Steering a pool cleaner takes a small blade under its base, moved by the tilt of the body above. Datum: the blade's upright pivot at floor level; distances in mm.

- Pivot: a fixed post, 7 across, hangs from a plate at height 12.5 and ends at 7.4. A 9 mm washer, 0.8 thick, and a screw head 2.9 high sit under it.
- Drive: a fork ahead of the pivot moves sideways by up to 13.7. It grips at height 24.7 in the middle and 28.4 at the ends, and is 6.1 wide. A curved slot, 6.2 wide and 23 from the pivot, leads up to it.
- The blade turns about 36° each way.
- Ahead, a pad centred at 54.5 has radius 37 up to height 7.6, and 27.2 up to 12.2.
- Behind, a soft sheet's underside falls from 15 at 6.5 to 4.4 at 25.5.
- The pad wears by 2.6. Nothing here may then touch a flat floor.
- A blocked blade takes 11 N at the fork.
- 40,000 yearly.

One piece combines blade, arm and pin. It turns on a plastic post under water, so it is injection moulded in acetal.

The pin stands 23 mm ahead of the pivot, where the slot is. It is 5.2 mm thick at the root and ends at 31.5 mm, above the fork's highest grip. With 11 N at 28.4 mm it bends with 0.18 N·m, about 13 MPa. The arm is 3 mm thick and lies at 9.2 to 12.2 mm, over the pad's low rim and short of its collar.

The blade reaches 14 mm ahead and 18.5 mm behind, so the water's push is partly balanced. Its lower edge is 3.7 mm up. Less 2.6 mm of wear and 0.3 mm of play on the washer, 0.8 mm remains. The tail's upper edge slopes down under the sheet, and its lower edge rises to 6.1 mm.

A recess takes the washer and screw head, to keep the steel off a liner. The head ends at 3.7 mm, level with the blade's lower edge. If the rim of the hub round it ended there too, a liner that pushes the blade up by the 0.3 mm gap under the plate would meet steel standing 0.3 mm proud. So the hub's rim lies 0.5 mm lower, at 3.2 mm. It covers the head by 0.2 mm even when pushed up, and on a worn pad still hangs 0.3 mm above a flat floor.

CAD program (CadQuery, mm):

```python
"""Rudder. About its pivot, with the tiller toward +y. The balanced blade is short, and its tail rises, so that it clears a cove."""

import math
import cadquery as cq

WALL = 2.5
PLAY = 0.15  # a side, in running fits
BOSS_R = 3.5
SHEET = 3
ROOT_Z = 18  # top of the soft sheet, where it lies on the plate
PLATE_Z = ROOT_Z - SHEET - WALL  # underside of the plate
RUDDER_L = 18.5
RUDDER_HORN = 14
RUDDER_T = 3
TILLER = 23
PIN_R = 2.5
PIN_TOP = 31.5
PAD_WEAR, RUDDER_Z = 2.6, 3.7  # the rudder clears the floor on a worn pad
PIVOT_END = 7.4


def tan(degrees):
    return math.tan(math.radians(degrees))


def turned(profile):
    """The solid of a profile of (radius, height) about the z axis."""
    return cq.Workplane("XZ").polyline(profile).close().revolve(360, (0, 0, 0), (0, 1, 0))


def post(r, start, end, draft=0.0):
    """A round post along z whose radius shrinks from start to end by the draft."""
    return turned([(0, start), (r, start), (r - abs(end - start) * tan(draft), end), (0, end)])


def rudder_top():
    """The upper edge of the blade's tail, as (y, z); it follows the soft sheet above."""
    return [(-RUDDER_L, RUDDER_Z + PAD_WEAR + 1), (-9.4, PLATE_Z - 0.3)]


top = PLATE_Z - 0.3
side = (
    cq.Workplane("YZ")
    .polyline([(RUDDER_HORN, top), (RUDDER_HORN - 0.5, RUDDER_Z), (-9, RUDDER_Z), (-RUDDER_L, RUDDER_Z + PAD_WEAR - 0.2), *rudder_top()])
    .close()
    .extrude(3, both=True)
    .edges("|X").edges("<Z").edges(">Y").fillet(2)
    .edges("|X").edges("<Z").edges("<Y").fillet(10)
)
foot = RUDDER_T / 2 - top * tan(0.75)
section = (
    cq.Workplane("XZ")
    .polyline([(-RUDDER_T / 2, top), (RUDDER_T / 2, top), (foot, 0), (-foot, 0)])
    .close()
    .extrude(1.5 * RUDDER_L, both=True)
)
blade = side.intersect(section)

tiller = (
    cq.Workplane("XY", origin=(0, 0, top - 3))
    .polyline([(-4.5, 0), (4.5, 0), (3.5, TILLER + 3.2), (-3.5, TILLER + 3.2)])
    .close()
    .extrude(3)
    .edges("|Z and >Y").fillet(3)
)
pin = turned(
    [(0, PLATE_Z - 1), (PIN_R + 0.12, PLATE_Z - 1), (PIN_R - 0.06, PIN_TOP - 0.7), (PIN_R - 0.7, PIN_TOP), (0, PIN_TOP)]
).translate((0, TILLER, 0))

rudder = (
    post(6.4, top, RUDDER_Z - 0.5, draft=1)  # its rim covers the screw's head, even when the blade is pushed up
    .union(tiller)
    .union(pin)
    .union(blade)
    .cut(post(BOSS_R + PLAY + 0.05, PLATE_Z, 4, draft=0.7))
    .cut(post(4.85, 3, PIVOT_END + 0.3, draft=1))  # room for the washer and the screw's head
)

result = rudder
```
